- Base plate of a 1 kg four-wheel classroom robot; frame, boards and sensors bolt to it. 2,000 a year.
- Datum: its middle; x forward, y left; mm.
- M4, frame: (0, ±67), (77, ±18), (81, ±28), (−68, ±9), (−90, ±28). M4, nose: (103, ±12.5).
- M3: (71.5, ±31.5), (−31.5, 10), (4.5, −10), (−57.5, 0), (30.5, 0).
- M2.5, boards: (−84, −17.5), (−82.5, 30.5), (−32, −17.5), (−32, 30.5), (−15 and 22, −1.5 and 35.5).
- Servo case 22.8 × 12.2 at (51.2, 0), long side along x; M2 ears 27.8 apart; lead at its front.
- M6 switch (−77, −30); washer tab 6.4 ahead.
- Leads pass at (30, 16), (−23.5, 22), (−73, −23).
- Tyres fill |x| 26.4 to 86.6 from |y| 52 outward; frame 99 wide.
- Lifted by its side edges, 10 N.
- Room: 270 × 170.

Some thirty openings in a flat plate, at 2,000 a year, point to laser-cut acrylic: the holes cost seconds and there is no tool.

The outline is a circle of 238 mm cut to 150 mm wide. Four bays, from |x| 24 to 88 and in to the frame's face at 49.5, leave the tyres at least 1.4 mm.

Between the bays a 48 mm wide tab remains on each side, and hands lift there. With 5 N on each tab, 25.5 mm out, the root sees 128 N mm on 48 × 3² / 6 = 72 mm³, or 1.8 MPa. So 3 mm is ample for lifting, though a fall can still crack acrylic.

Screw holes have clearance: 4.5, 3.4 and 2.9 mm. The servo's window has 0.5 mm of play, runs into a slot for the ear screws, and has a notch at the front for the folded lead. A 2.4 mm hole takes the washer's tab. Two slots and a 5 mm hole pass the leads.

The model, in build123d:

```python
"""Deck."""

from build123d import *

SIDES = (-1, 1)
GRID = 9
LONG_COLUMNS = 21
SHORT_COLUMNS = 11
BEAM_T = 4
FRAME_X, FRAME_Y = LONG_COLUMNS * GRID / 2, SHORT_COLUMNS * GRID / 2  # the long beams' ends and outer faces
ANGLE_T = 4
FOOT_HOLES = [ANGLE_T + (k + 0.5) * GRID for k in range(3)]
FRONT_ANGLE_Y = 2 * GRID
CORNER_ANGLE_X = GRID / 2 - FRAME_X  # in the rear corners; with those at the middle they keep the long beams in line
FRONT_CORNER_X = FRAME_X - 1.5 * GRID  # an angle behind each front tyre ties the long beam's front end to the deck
MOTOR_HOLE_X = 20.5
MOTOR_SCREW_X = 4 * GRID
AXLE_X = MOTOR_SCREW_X + MOTOR_HOLE_X
DECK_R, DECK_W, DECK_T = 119, 150, 3
BAY_X = (24, 88)
TAB_CORNER, WING_CORNER, BAY_CORNER = 4, 1.5, 2
CLEAR = {2: 2.2, 2.5: 2.9, 3: 3.4, 4: 4.5}  # clearance holes by thread
SENSOR_WAY_X, SENSOR_WAY_Y, CABLE_WAY_D = 30, (9, 23), 6  # ways for the leads
MOTOR_WAY, MOTOR_WAY_L = (-23.5, 22), 14
SUPPLY_WAY, SUPPLY_WAY_D = (-73, -23), 5
NOSE_X, NOSE_ANGLE_Y = 111.5, 12.5
SERVO_X = AXLE_X
SERVO_L, SERVO_W, SERVO_AXIS = 22.8, 12.2, 6.1
SERVO_MID = SERVO_AXIS - SERVO_L / 2
EAR_PITCH = 27.8
SERVO_PLAY, SERVO_NOTCH = 0.5, (1.3, 5)  # the notch passes the lead, folded against the case


def corners(x, y):
    return [(a * x, b * y) for a in SIDES for b in SIDES]


EXPANSION_AT = (-58, 6.5)
EXPANSION_HOLES = [(-26, -24), (-24.5, 24), (26, -24), (26, 24)]  # the rear left screw clears the corner angle
DRIVER_AT = (3.5, 17)
DRIVER_HOLES = corners(18.5, 18.5)
SENSOR_AT = (71.5, 31.5)
TRAY_X = -13.5
TRAY_HOLES = [(-18, -10), (18, 10)]
GUARD_REACH = 44
SWITCH_AT = (-77, -30)
SWITCH_D = 6
TAB_REACH = 6.4
TAB_HOLE = 2.4


def near(vertices, x, y):
    return vertices.sort_by_distance((x, y, 0))[0]


def moved(places, by):
    return [(x + by[0], y + by[1]) for x, y in places]


TAB_BOLTS = [(0, side * (FRAME_Y + FOOT_HOLES[1])) for side in SIDES]
FRONT_BOLTS = [(FRAME_X - FOOT_HOLES[1], side * FRONT_ANGLE_Y) for side in SIDES]
REAR_BOLTS = [(FOOT_HOLES[2] - FRAME_X, side * GRID) for side in SIDES]
CORNER_BOLTS, FRONT_CORNER_BOLTS = [[(x, side * (FRAME_Y - BEAM_T - FOOT_HOLES[1])) for side in SIDES] for x in (CORNER_ANGLE_X, FRONT_CORNER_X)]
NOSE_BOLTS = [(NOSE_X - FOOT_HOLES[0], side * NOSE_ANGLE_Y) for side in SIDES]
SENSOR_POSTS = [(SENSOR_AT[0], side * SENSOR_AT[1]) for side in SIDES]
TRAY_POSTS = [(TRAY_X + x, -y) for x, y in TRAY_HOLES]
GUARD_HOLES = [(end * GUARD_REACH, 0) for end in SIDES]
GUARD_POSTS = moved(GUARD_HOLES, (TRAY_X, 0))
EXPANSION_POSTS, DRIVER_POSTS = moved(EXPANSION_HOLES, EXPANSION_AT), moved(DRIVER_HOLES, DRIVER_AT)

inner, outer = BAY_X
with BuildPart() as deck:
    with BuildSketch() as plate:
        Circle(DECK_R)
        Rectangle(3 * DECK_R, DECK_W, mode=Mode.INTERSECT)
        with Locations(*corners((inner + outer) / 2, DECK_W / 2)):
            Rectangle(outer - inner, DECK_W - 2 * FRAME_Y, mode=Mode.SUBTRACT)  # wheel bays
        fillet([near(plate.vertices(), *p) for p in corners(inner, DECK_W / 2)], TAB_CORNER)
        fillet([near(plate.vertices(), *p) for p in corners(inner, FRAME_Y) + corners(outer, FRAME_Y)], BAY_CORNER)
        fillet([v for v in plate.vertices() if abs(v.X) > outer - 1 and abs(v.Y) > DECK_W / 2 - 1], WING_CORNER)
        frame = TAB_BOLTS + FRONT_BOLTS + REAR_BOLTS + CORNER_BOLTS + FRONT_CORNER_BOLTS + NOSE_BOLTS
        for thread, places in ((4, frame), (3, SENSOR_POSTS + TRAY_POSTS + GUARD_POSTS), (2.5, EXPANSION_POSTS + DRIVER_POSTS)):
            with Locations(*places):
                Circle(CLEAR[thread] / 2, mode=Mode.SUBTRACT)
        with Locations((SERVO_X + SERVO_MID, 0)):  # micro servo: window, open to the two ear screws
            RectangleRounded(SERVO_L + SERVO_PLAY, SERVO_W + SERVO_PLAY, 0.5, mode=Mode.SUBTRACT)
            SlotCenterToCenter(EAR_PITCH, CLEAR[2], mode=Mode.SUBTRACT)
        with Locations((SERVO_X + SERVO_AXIS, 0)):
            RectangleRounded(2 * SERVO_NOTCH[0], SERVO_NOTCH[1], 0.5, mode=Mode.SUBTRACT)
        with Locations(SWITCH_AT):
            Circle(SWITCH_D / 2 + 0.1, mode=Mode.SUBTRACT)
            with Locations((TAB_REACH, 0)):
                Circle(TAB_HOLE / 2, mode=Mode.SUBTRACT)
        with Locations(SUPPLY_WAY):
            Circle(SUPPLY_WAY_D / 2, mode=Mode.SUBTRACT)
        with Locations((SENSOR_WAY_X, sum(SENSOR_WAY_Y) / 2)):
            SlotCenterToCenter(SENSOR_WAY_Y[1] - SENSOR_WAY_Y[0], CABLE_WAY_D, rotation=90, mode=Mode.SUBTRACT)
        with Locations(MOTOR_WAY):
            SlotOverall(MOTOR_WAY_L, CABLE_WAY_D, rotation=90, mode=Mode.SUBTRACT)
    extrude(amount=DECK_T)

result = deck.part
```
